- Stops oil thrown up by a vacuum pump's outlet valves from reaching the exhaust filter above them, while gas still gets past.
- Datum: shaft axis, y up, z forward from the front face of the pump block.
- Block: flat top at y 29; M4 threads in the front face at (±22, 21).
- Valves: outlet holes at x −12, z −57 and −19. Their stops rise to y 33.5.
- Exhaust opening: 24 mm thread in the case's roof, centred at x 0, z −33, its lower end at y 78.
- Gas: up to 124 L/min.
- Room: case walls at x ±49, bracket at z −88, window fittings from z 4.
- Oil mist and water vapour, up to 90 °C. No load but splashing oil.
- 20,000 pieces a year.

A plain roof between the valves and the exhaust opening blocks the straight path from one to the other. It is one strip of 0.8 mm galvanised steel with a single bend, pierced, bent and parted in a progressive die. The zinc guards it against water vapour.

The roof is 54 mm wide and runs back 78 mm at y 50. It covers both outlet holes and reaches 15 mm past the exhaust opening on either side. Below it, 16 mm stays free over the valve stops. About 23 mm is open along each side, so 124 L/min passes at 0.00207 / (2 x 0.023 x 0.078) = 0.6 m/s, slow enough for the larger drops to fall out.

The foot hangs down the front of the block to y 15 and overlaps it by 14 mm. Its two 4.5 mm holes take the M4 screws and lie far from the bend, which has a 1.5 mm inner radius, so bending can't distort them.

The model, in OpenSCAD:

```openscad
// Splash baffle.

$fn = 96;

BAFFLE_SCREWS = [[-22, 21], [22, 21]];
BAFFLE_W = 54;
BAFFLE_L = 78;
BAFFLE_FOOT = 15;
BAFFLE_Y = 50;
BAFFLE_T = 0.8;
BEND_R = 1.5;
SCREW_D = 4.5;
eps = 0.1;

function arc(centre, r, from, to, steps = $fn / 4) =
    [for (i = [0:steps])
        let (a = from + (to - from) * i / steps)
        centre + r * [cos(a), sin(a)]];

// Side view of the bent sheet: y across, z up
module profile() {
    bend = [BAFFLE_Y - BEND_R, -BEND_R];
    polygon(concat(
        [[BAFFLE_FOOT, 0]],
        arc(bend, BEND_R, 90, 0),
        [[BAFFLE_Y, -BAFFLE_L], [BAFFLE_Y + BAFFLE_T, -BAFFLE_L]],
        arc(bend, BEND_R + BAFFLE_T, 0, 90),
        [[BAFFLE_FOOT, BAFFLE_T]]
    ));
}

module through(place, d) {
    translate([place[0], place[1], -eps])
        cylinder(d = d, h = BAFFLE_T + 2 * eps);
}

module baffle() {
    difference() {
        rotate([90, 0, 90])
            linear_extrude(height = BAFFLE_W, center = true)
                profile();
        for (place = BAFFLE_SCREWS)
            through(place, SCREW_D);
    }
}

baffle();
```
